Beside a robot's elbow, a belt runs in an open-sided pocket that must be closed against paint mist, and the motor behind it needs a guard against knocks. From the centre of the pocket's milled face, which is 57 mm long and 102 mm high, M4 threads lie at (±19.5, ±46) mm; the wall ends 25 mm behind the centre, and a 60 mm square motor runs back from there with its side 10 to 12 mm below the face. An 18 mm hose bundle has to be held by a clip with an M6 screw, 83.5 mm behind the centre and 5 mm up, where it tugs with up to 100 N; 400 a year.

Closing the pocket, guarding the motor and holding the hoses can be one flat piece. I cut it from 3 mm S235 by laser. It needs no bending, because the motor lies below the pocket's face.

The front covers the whole 57 × 102 mm face and is held by four M4 screws. Bare sheet would let mist creep in between them, so the face gets liquid gasket. The plate then runs back as a tongue that tapers to 64 mm, just wider than the motor, and ends 105 mm behind the centre. It covers the front 80 mm of the motor and reaches past the clip.

The tongue is a cantilever from the pocket's wall: 100 N × 58 mm / 153 mm³ = 38 MPa, and it gives about 0.15 mm. A 6.6 mm hole takes the clip's screw, with a lock nut underneath. That nut is 7 mm high and still clears the motor when the belt has been tightened. The corners are rounded so that hoses don't catch on them. The laser leaves the edges square, though, and hoses would chafe there, so they are rounded by 0.5 mm all round, on both sides, before the plate is painted.

The part in build123d (millimetres):

```python
"""Pod lid. The centre of the pocket's face is at x = 169.5, y = 200; the motor lies toward -x, up is +y, and the side at z = 3 lies on the face."""

import math
from build123d import *

ELBOW_OFFSET = 200
CENTRE = (0, 0)
STOCK = 3
LEAD_IN = 0.5
PITCH = {3: 0.5, 4: 0.7, 5: 0.8, 6: 1, 8: 1.25, 10: 1.5, 12: 1.75, 16: 2, 20: 1.5, 25: 1.5}
CLEARANCE = {3: 3.4, 4: 4.5, 5: 5.5, 6: 6.6, 8: 9, 10: 11, 12: 13.5, 16: 18}
DRILL_POINT = 140
LID = 3


def corners(width, height, about=CENTRE):
    return [(about[0] + i * width / 2, about[1] + j * height / 2) for i, j in ((-1, -1), (1, -1), (1, 1), (-1, 1))]


def oblong(u0, u1, v0, v1, radius):
    return [(u0, v0, radius), (u1, v0, radius), (u1, v1, radius), (u0, v1, radius)]


POD_REAR = 144
GUARD_REAR = 64
POD_SIDE = oblong(POD_REAR - STOCK, 198, ELBOW_OFFSET - 51, ELBOW_OFFSET + 51, 8)
POD_SCREWS = corners(39, 92, (169.5, ELBOW_OFFSET))
HOSE_CLIP = (86, 205)
EDGE_ROUND = 0.5  # so that the laser-cut edges don't chafe the hoses


def plane(axis, level):
    """The plane square to an axis; its coordinates are the other two, in alphabetical order."""
    return {"X": Plane.YZ.offset(level), "Y": Plane.XZ.offset(-level), "Z": Plane.XY.offset(level)}[axis[-1]]


def point(axis, at, level):
    return plane(axis, level).from_local_coords(at)


def direction(side):
    return Vector(*(float(side[0] + "1") * (side[1] == a) for a in "XYZ"))


def rounded_corners(polygon, inset=0, least=0.0):
    """Start, middle and end of each corner of an anticlockwise polygon of (u, v, radius), moved inward by inset."""
    spots, arcs = [Vector(u, v) for u, v, _ in polygon], []
    for k, spot in enumerate(spots):
        a, b = (spot - spots[k - 1]).normalized(), (spots[(k + 1) % len(spots)] - spot).normalized()
        turn = math.atan2(a.cross(b).Z, a.dot(b))
        hand, inward = math.copysign(1, turn), Vector(-a.Y - b.Y, a.X + b.X).normalized()
        corner = spot + inward * (inset / math.cos(turn / 2))
        radius = max(polygon[k][2] - hand * inset, least) if polygon[k][2] else 0
        back = radius * math.tan(abs(turn) / 2)
        arcs.append((corner - a * back, corner + inward * (hand * radius * (1 / math.cos(turn / 2) - 1)), corner + b * back))
    return arcs


def outline(polygon, inset=0):
    arcs, edges = rounded_corners(polygon, inset, 2 if inset else 0), []
    for k, (start, middle, end) in enumerate(arcs):
        if (start - arcs[k - 1][2]).length > 1e-6:
            edges.append(Edge.make_line(arcs[k - 1][2], start))
        if (end - start).length > 1e-6:
            edges.append(Edge.make_three_point_arc(start, middle, end))
    return Face(Wire(edges))


def prism(axis, polygon, start, end, inset=0, draft=0, edge=0):
    """An outline extruded between two levels; with draft it narrows toward the end, with edge both rims are rounded."""
    first = plane(axis, start) * outline(polygon, inset)
    if draft:
        last = plane(axis, end) * outline(polygon, inset + abs(end - start) * math.tan(math.radians(draft)))
        return Solid.make_loft([first.outer_wire(), last.outer_wire()], ruled=True)
    solid = Solid.extrude(first, direction("+" + axis) * (end - start))
    ends = solid.faces().sort_by({"X": Axis.X, "Y": Axis.Y, "Z": Axis.Z}[axis])
    return solid.fillet(edge, ends[0].edges() + ends[-1].edges()) if edge else solid


def spun(axis, at, profile):
    """A profile of (radius, level) or (radius, level, corner radius), revolved about an axis."""
    frame = Plane(point(axis, at, 0), x_dir=(0, 0, -1) if axis != "Z" else (1, 0, 0), z_dir=direction("+" + axis))
    return Solid.revolve(frame * (Plane.XZ * outline([(*p, 0)[:3] for p in profile])), 360, Axis(frame.origin, frame.z_dir))


def rod(axis, at, d, start, end, bore=0):
    return spun(axis, at, [(bore / 2, start), (d / 2, start), (d / 2, end), (bore / 2, end)])


def remove(*solids):
    add(solids, mode=Mode.SUBTRACT)


def tap_drill(cut):
    """Diameter and depth of the hole under a thread or a reamer."""
    depth = abs(cut.top - cut.floor)
    return (round(cut.size - 0.1, 1), depth + 1) if cut.kind == "ream" else (round(cut.size - PITCH[cut.size], 1), depth + 2 * PITCH[cut.size])


def point_length(d):
    return d / 2 / math.tan(math.radians(DRILL_POINT / 2))


def machine(cuts):
    """Cuts the features out of the piece that is being built: faces and seats first, then the holes."""
    faces, holes = [], []
    for cut in cuts:
        axis, r, depth = cut.side[1], cut.size / 2, abs(cut.top - cut.floor)
        if cut.kind == "land":
            faces.append(prism(axis, cut.at, cut.floor, cut.top))
            continue
        if cut.kind == "annulus":
            faces.append(rod(axis, cut.at[0], cut.size, *sorted((cut.top, cut.floor)), cut.core))
            continue
        if cut.kind == "seat":
            wall = [(r + LEAD_IN, 0), (r, LEAD_IN), (r, depth), (0, depth)]
        elif cut.kind == "drill":
            wall = [(r, 0), (r, depth), (0, depth + point_length(cut.size))]
        elif cut.kind in ("tap", "ream"):
            core, deep = tap_drill(cut)
            wall = [(r, 0), *([(r, depth), (core / 2, depth), (core / 2, deep)] if cut.kind == "tap" else [(r, deep)]), (0, deep + point_length(core))]
        else:
            wall = [(r, 0), (r, depth), (0, depth)]
        profile = [(radius, cut.top - float(cut.side[0] + "1") * down) for radius, down in [(0, 0), *wall]]
        (holes if cut.kind in ("drill", "tap", "ream") else faces).extend(cut.place * spun(axis, at, profile) for at in cut.at)
    for tools in filter(None, (faces, holes)):
        remove(*tools)


def blank(polygon, *holes):
    """A flat blank with groups of round holes, each (places, diameter)."""
    with BuildSketch() as sketch:
        add(outline(polygon))
        for spots, d in holes:
            with Locations(*spots):
                Circle(d / 2, mode=Mode.SUBTRACT)
    return sketch.face()


def pod_lid_blank():
    """It closes the belt pod, and runs back along the roll motor as a guard that carries the hose clip."""
    return blank([(GUARD_REAR, ELBOW_OFFSET - 32, 10), *POD_SIDE, (GUARD_REAR, ELBOW_OFFSET + 32, 10)], (POD_SCREWS, CLEARANCE[4]), ([HOSE_CLIP], CLEARANCE[6]))


face = pod_lid_blank()
thickness = LID
cuts = ()

with BuildPart() as piece:
    extrude(face, thickness, dir=(0, 0, 1))
    fillet([edge for side in piece.faces().filter_by(Axis.Z) for edge in side.outer_wire().edges()], EDGE_ROUND)
    machine(cuts)

result = piece.part
```
